The electrics housing of a cutting gantry is a bent sheet tunnel that rides over a rail on a carriage plate. Its front end needs a wall. Datum: X = 0 at the rail's centre, Z = 0 at the plate's underside.

- Tunnel, inside: X ±158.5, open at the bottom at Z −38. The roof slopes 11.5°, rising toward +X, with its inner face at Z 178.5 over X = 0. Bend radius inside 1.5. The wall is to be joined to it for good, without gaps.
- Carriage plate: 10 thick; its front edge touches the wall and has M4 threads at X ±92, Z 5.
- Rail passing below: X ±120, top at Z −5.
- A rubber buffer on the rail, at X −84, reaches up to Z −4 and passes under the wall at the end of travel.
- Rollers beside the rail should be shielded from sparks and hands.
- 200 a year; knocks in transport.

The upper outline is the tunnel's inside, with the same 1.5 mm corner radii, so the wall drops in and is welded round the corner seam. It is DC01 sheet, 1.5 mm thick, which welds easily and takes powder coat afterwards.

The lower edge is mine to choose. A notch lets the rail through: 246 mm wide, 3 mm clear of the rods on each side, with its top at Z −2. That is 3 mm over the rail and 2 mm over the buffer. Its upper corners are cut at 5 mm. Outside the notch the wall runs down to Z −38, level with the tunnel, and stands in front of the rollers.

Two 4.5 mm holes at X ±92 fix it to the plate's edge. The wall is laser cut flat with no bends. Its free lower edges are ground to a 0.3 mm chamfer on both faces, since people will grip the housing there.

The model, in FreeCAD:

```python
"""Housing front. Z is measured from the floor here: the carriage plate's underside, the brief's Z = 0, lies at Z 580. The outer face is at Y = 0."""

import math
import FreeCAD as App
import Part
from FreeCAD import Vector

BACK = Vector(0, 1, 0)
SIDES = (-1, 1)
CLEARANCE = {3: 3.4, 4: 4.5, 5: 5.5, 6: 6.6, 8: 9, 10: 11}  # ISO 273, medium
EDGE_BREAK = 0.3  # on the cut edges that a hand meets, of pieces too large for the tumbler
PLATE_TO_ROD = 28
RAIL_Z = 520
ROD_H = 32
PLATE_Z = RAIL_Z + ROD_H + PLATE_TO_ROD
BASE_T = 10
HOUSING_HALF = 160
HOUSING_T = 1.5
HOUSING_Z, HOUSING_MID_Z, HOUSING_SLOPE = 542, 760, 11.5
NOTCH_HALF, NOTCH_Z, NOTCH_CORNER = 123, 578, 5
HOUSING_SCREW_X = 92


def symmetric(half):
    """The corners of an outline from those of its right half."""
    return [*half, *[(-u, v) for u, v in reversed(half)]]


def inside_line(corners, t):
    """The inner face of a strip whose outer face runs anticlockwise through the corners."""
    ways = [(Vector(*b) - Vector(*a)).normalize() for a, b in zip(corners, corners[1:])]
    normals = [Vector(-w.y, w.x, 0) for w in ways]
    shifts = [(a + b) * (t / (1 + a.dot(b))) for a, b in zip([normals[0], *normals], [*normals, normals[-1]])]
    return [(u + s.x, v + s.y) for (u, v), s in zip(corners, shifts)]


def edges_at(shape, points):
    """The edges whose centres lie at the given X and Z."""
    return [e for e in shape.Edges if any(math.dist((e.CenterOfMass.x, e.CenterOfMass.z), p) < 0.01 for p in points)]


def end_wall(top, rest, radius, t):
    """A wall that fills the end of a bent strip: rounded along the strip, square along its free edges."""
    outline = Part.makePolygon([Vector(u, 0, v) for u, v in [*top, *rest, top[0]]])
    wall = Part.Face(outline).extrude(BACK * t)
    return wall.makeFillet(radius, edges_at(wall, top[1:-1]))


def free_edges(wall, corners):
    """Both sides of the stretch of a wall's outline that is not welded."""
    middles = [((a[0] + b[0]) / 2, (a[1] + b[1]) / 2) for a, b in zip(corners, corners[1:])]
    return edges_at(wall, middles)


HOUSING_RISE = HOUSING_HALF * math.tan(math.radians(HOUSING_SLOPE))
HOUSING_LINE = [(HOUSING_HALF, HOUSING_Z), (HOUSING_HALF, HOUSING_MID_Z + HOUSING_RISE), (-HOUSING_HALF, HOUSING_MID_Z - HOUSING_RISE), (-HOUSING_HALF, HOUSING_Z)]
HOUSING_FRONT_EDGE = symmetric([(HOUSING_HALF - HOUSING_T, HOUSING_Z), (NOTCH_HALF, HOUSING_Z), (NOTCH_HALF, NOTCH_Z - NOTCH_CORNER), (NOTCH_HALF - NOTCH_CORNER, NOTCH_Z)])[::-1]

wall = end_wall(inside_line(HOUSING_LINE, HOUSING_T), HOUSING_FRONT_EDGE[1:-1], HOUSING_T, HOUSING_T)
wall = wall.makeChamfer(EDGE_BREAK, free_edges(wall, HOUSING_FRONT_EDGE))
for s in SIDES:
    wall = wall.cut(Part.makeCylinder(CLEARANCE[4] / 2, HOUSING_T + 2, Vector(s * HOUSING_SCREW_X, -1, PLATE_Z + BASE_T / 2), BACK))

result = wall
Part.show(result)
```
